This bar carries the left edge of a desk top and hands its load to a sloping leg. Positions are x from the top's centre, positive toward the user; the top spans x = -350 to 350.

- Top: rests on the bar. M6 x 40 bolts with 17 mm heads come from below at x = 180 and -270 and must reach 10 mm into the board.
- Leg: joins the underside from x = -229 to -156, 30 mm wide.
- Crossbeam: its end plate bolts to the inner side with two M8 at x = 18.2 and -47.8, 15 mm below the board.
- Headset hook: two M6 from below at x = 240 and 256.

The worst load is 400 N down at x = 350. The frame is welded, so allow for error at the top's bolts. We need 10,000 left-hand bars a year.

The load overhangs the leg's front edge by 506 mm, so the bar is sized there. Square S235 tube, 30 x 30 x 1.5 mm, gives 400 N x 506 mm / 1,464 mm³ = 138 MPa, against a yield of 235 MPa. The 30 mm height lets a 40 mm bolt reach 10 mm into the board, and the width matches the leg.

It is sawn to 575 mm, from x = -300 to 275, and drilled in a jig. A 1.5 mm wall can't hold a thread, so the holes suit rivet nuts: 11 mm in the inner wall for M8, 9 mm in the lower wall for M6. The top's bolts pass through both walls in 9 mm holes, which lets each float 1.5 mm every way.

No hole falls over the leg, where the moment peaks.

The part in OpenSCAD (millimetres):

```openscad
// Left rail.

$fn = 96;
eps = 0.01;

// hole, flange, length as set
RIVET_NUT_M6 = [9, 13, 11];
RIVET_NUT_M8 = [11, 15, 13];
FLANGE_T = 1.5;
RAIL = 30;
RAIL_REAR = -300;
RAIL_FRONT = 275;
TUBE_R = 3;
RAIL_WALL = 1.5;
RAIL_BOLTS_X = [180, -270];
FLOAT_HOLE = 9; // each M6 top bolt floats 1.5 every way, which takes up the frame's tolerances
END_PITCH = 66;
LEAN = 35;
FOOT_X = 283;
BRACE_AT = 550;
BRACE_WALL = 1.2;
FLAT_T = 2 * BRACE_WALL;
BRACE_X = FOOT_X - BRACE_AT * sin(LEAN);
BEAM_X = BRACE_X + FLAT_T / 2 + FLANGE_T + RAIL / 2;
END_BOLTS_X = [BEAM_X + END_PITCH / 2, BEAM_X - END_PITCH / 2];
TAB_BOLTS_X = [256, 240];

half = RAIL / 2;
bore = RAIL - 2 * RAIL_WALL;

module rounded_rect(w, h, r) {
    offset(r = r)
        square([w - 2 * r, h - 2 * r], center = true);
}

module drill(xs, d, depth) {
    for (x = xs)
        translate([x, 0, -eps])
            cylinder(d = d, h = depth + 2 * eps);
}

module rail() {
    difference() {
        translate([RAIL_REAR, 0, 0])
            rotate([90, 0, 90])
                linear_extrude(RAIL_FRONT - RAIL_REAR)
                    difference() {
                        rounded_rect(RAIL, RAIL, TUBE_R);
                        rounded_rect(bore, bore, TUBE_R - RAIL_WALL);
                    }

        translate([0, 0, -half]) {
            drill(RAIL_BOLTS_X, FLOAT_HOLE, RAIL);
            drill(TAB_BOLTS_X, RIVET_NUT_M6[0], RAIL_WALL);
        }

        translate([0, half, 0])
            rotate([90, 0, 0])
                drill(END_BOLTS_X, RIVET_NUT_M8[0], RAIL_WALL);
    }
}

rail();
```
